Each wheel of an outdoor patrol robot has a plastic hub cover over its wheel bolts. This part closes the cover's outer end and spreads the force of the one screw that holds the cover on.

- Hub cover: flat end face, 54 mm across, with a 6.6 mm bore on the axle's line.
- Screw: M6 x 35 button head, 10.5 mm across, on the same line. Its thread in the axle starts 21 mm below the cover's end face and is 14 mm deep. At least 10 mm must engage, and the screw must not bottom.
- Load: the screw's clamping force, and knocks from stones and kerbs.
- Rain, mud and road dirt all year.
- 320 a year.

The screw sets the thickness under its head. With 2 mm there, the M6 x 35 passes 2 + 21 mm and engages for 12, which leaves 2 mm before it bottoms.

I turn the cap from 6061 bar in one set-up and part it off. Aluminium takes the clamping force without creeping, and paint protects it from the dirt. At 50 mm across it stays 2 mm inside the edge of the cover's face all round. The disc is 3 mm thick, with a 1 mm chamfer at its rim so that a kerb meets no sharp edge.

A dish, 34 mm across and 1 mm deep, gives the head its 2 mm seat and sinks it a little. The bore is 6.6 mm, like the cover's. Four 4 mm holes on a 22 mm circle are drilled in a jig; they lie outside the screw's head.

The part in build123d (millimetres):

```python
"""Hub cap."""

import math
from build123d import *

HUB_CAP_D = 50
HUB_CAP_T = 3
HUB_CAP_RECESS, HUB_CAP_EYE_D, HUB_CAP_PCD = 34, 4, 22
UP = (0, 0, 1)
CLEARANCE = {3: 3.4, 4: 4.5, 5: 5.5, 6: 6.6, 8: 9}


def circle_of(d, count=4, start=45):
    return [(d / 2 * math.cos(a), d / 2 * math.sin(a)) for a in (math.radians(start + 360 * k / count) for k in range(count))]


def outline(points, plane=Plane.XY):
    return plane * Face(Wire.make_polygon([(u, v, 0) for u, v in points]))


def axis(at, way):
    return Plane(at, z_dir=way)


def section(profile):
    """The half section of a round piece, from (diameter, z) corners."""
    return outline([(d / 2, z) for d, z in profile], Plane.XZ)


def drilled(at, along, d, depth, **more):
    return {"at": tuple(at), "along": tuple(along), "d": d, "depth": depth, **more}


def drill(holes):
    """Cuts the holes from the piece that is being built. Threads are plain, at their major diameter."""
    tools = []
    for h in holes:
        d, depth = h["d"], h["depth"]
        mouth = h.get("tap") or h.get("ream") or d
        steps = [(mouth, -h.get("tap_depth", depth)), (d, -h.get("tap_depth", depth)), (d, -depth)]
        top = [(h["countersink"], 0), (mouth, (mouth - h["countersink"]) / 2)] if "countersink" in h else [(mouth, 0)]
        corners = list(dict.fromkeys([(0, 0), *top, *steps, (0, -depth - 0.3 * d)]))
        tools.append(axis(h["at"], -Vector(h["along"])) * Solid.revolve(section(corners), 360, Axis.Z))
    add(tools, mode=Mode.SUBTRACT)


def turned(outside, inside):
    return section([*outside, *reversed(inside)])


HUB_CAP = ([(HUB_CAP_D, 0), (HUB_CAP_D, HUB_CAP_T - 1), (HUB_CAP_D - 2, HUB_CAP_T)], [(CLEARANCE[6], 0), (CLEARANCE[6], HUB_CAP_T - 1), (HUB_CAP_RECESS, HUB_CAP_T - 1), (HUB_CAP_RECESS + 2, HUB_CAP_T)])
HUB_CAP_HOLES = [drilled((x, y, 0), UP, HUB_CAP_EYE_D, HUB_CAP_T) for x, y in circle_of(HUB_CAP_PCD, start=0)]

with BuildPart() as cap:
    revolve(turned(*HUB_CAP), Axis.Z)
    drill(HUB_CAP_HOLES)

result = cap.part
```
